This plate closes a quadcopter's body from above and carries the user's autopilot. All places are from its centre, in mm, x to the side.

It rests on four arm clamps at radius 76.5 on the diagonals. Each clamp brings an 8.8 x 7.8 boss, long side radial, and four M3 screws at 12 radially by 22 across. The arms' thrust loads each clamp point with about 75 N in the plate's own plane.

Some screws on the deck below must be reachable with the plate on: M3 socket heads (2.5 key) at 24.5 x 27 round x = ±55.25, and M2.5 heads (2 key) in pairs 14 apart in x round (±30, ±50). Servo plugs, 7.6 x 2.6 in section, must pass up at front and rear. Users also want M2 fixings at 42.5 x 58, and a few for M2.5 at each side. Dry outdoor use.

With 75 N in its plane, shared by four M3 screws, a 2 mm plate sees about 75/(4 x 3 x 2) = 3 MPa of bearing pressure. Strength doesn't call for metal. Phenolic laminate is light and cheap, and it insulates under an autopilot. It is routed, which gives outline and holes in one setting.

The outline is a 144 mm square with corners cut by 21 mm, which keeps 2.9 mm of laminate outside the clamp screws. Windows for the bosses have 0.2 mm of play all round, so the plate drops on and squares up the arms.

Holes of 3.2 and 2.7 mm stand directly over the screws below. The keys measure 2.9 and 2.3 mm across their corners, so they pass. Slots of 29.5 x 10.5 mm at front and rear let several servo plugs through. The M2 pattern has 2.2 mm holes, and each side has six 2.7 mm holes at 20 mm pitch.

The part in CadQuery (millimetres):

```python
"""Top plate."""

import cadquery as cq

M25_CLEAR, M3_CLEAR = 2.7, 3.2
PLAY = 0.2  # round what is located in or by a moulding
SHEET = 2
PLATE_W = 144
PLATE_CORNER = 21
TOP_SLOT, TOP_SLOT_Y = (29.5, 10.5), 58
ACCESSORY_GRID, ACCESSORY_D = (42.5, 58), 2.2
SIDE_HOLE_X = 55
SIDE_HOLE_PITCH = 20
CLAMP_R, CLAMP_GRID = 76.5, (12, 22)
CLAMP_BOSS = (8.8, 7.8)
SOCKET_X, SOCKET_GRID = 55.25, (24.5, 27)
RAIL_PITCH = 60
HANGER_SCREWS = 14
HANGER_Y = 50


def pair_points(x, dx, ys):
    """Points dx apart about both -x and x, in rows at ys."""
    return [(sx * x + side * dx / 2, y) for sx in (-1, 1) for side in (-1, 1) for y in ys]


def centre_plate():
    """Outline, clamp windows and screw holes, and the key holes over the deck's screws."""
    body = (
        cq.Workplane("XY")
        .box(PLATE_W, PLATE_W, SHEET, centered=(True, True, False))
        .edges("|Z")
        .chamfer(PLATE_CORNER)
        .edges("|Z")
        .fillet(4)
    )
    window = (
        cq.Workplane("XY")
        .box(CLAMP_BOSS[0] + 2 * PLAY, CLAMP_BOSS[1] + 2 * PLAY, SHEET, centered=(True, True, False))
        .edges("|Z")
        .fillet(1.5)
    )
    screws = cq.Workplane("XY").rarray(*CLAMP_GRID, 2, 2).circle(M3_CLEAR / 2).extrude(SHEET)
    clamp = window.union(screws).translate((CLAMP_R, 0, 0))
    for angle in (45, 135, 225, 315):
        body = body.cut(clamp.rotate((0, 0, 0), (0, 0, 1), angle))

    socket_ys = (-SOCKET_GRID[1] / 2, SOCKET_GRID[1] / 2)
    return (
        body.pushPoints(pair_points(SOCKET_X, SOCKET_GRID[0], socket_ys))
        .circle(M3_CLEAR / 2)
        .cutThruAll()
        .pushPoints(pair_points(RAIL_PITCH / 2, HANGER_SCREWS, (-HANGER_Y, HANGER_Y)))
        .circle(M25_CLEAR / 2)
        .cutThruAll()
    )


plate = (
    centre_plate()
    .pushPoints([(0, -TOP_SLOT_Y), (0, TOP_SLOT_Y)])
    .slot2D(*TOP_SLOT)
    .cutThruAll()
    .rarray(*ACCESSORY_GRID, 2, 2)
    .circle(ACCESSORY_D / 2)
    .cutThruAll()
    .pushPoints(pair_points(SIDE_HOLE_X, SIDE_HOLE_PITCH, (-SIDE_HOLE_PITCH, 0, SIDE_HOLE_PITCH)))
    .circle(M25_CLEAR / 2)
    .cutThruAll()
)

result = plate
```
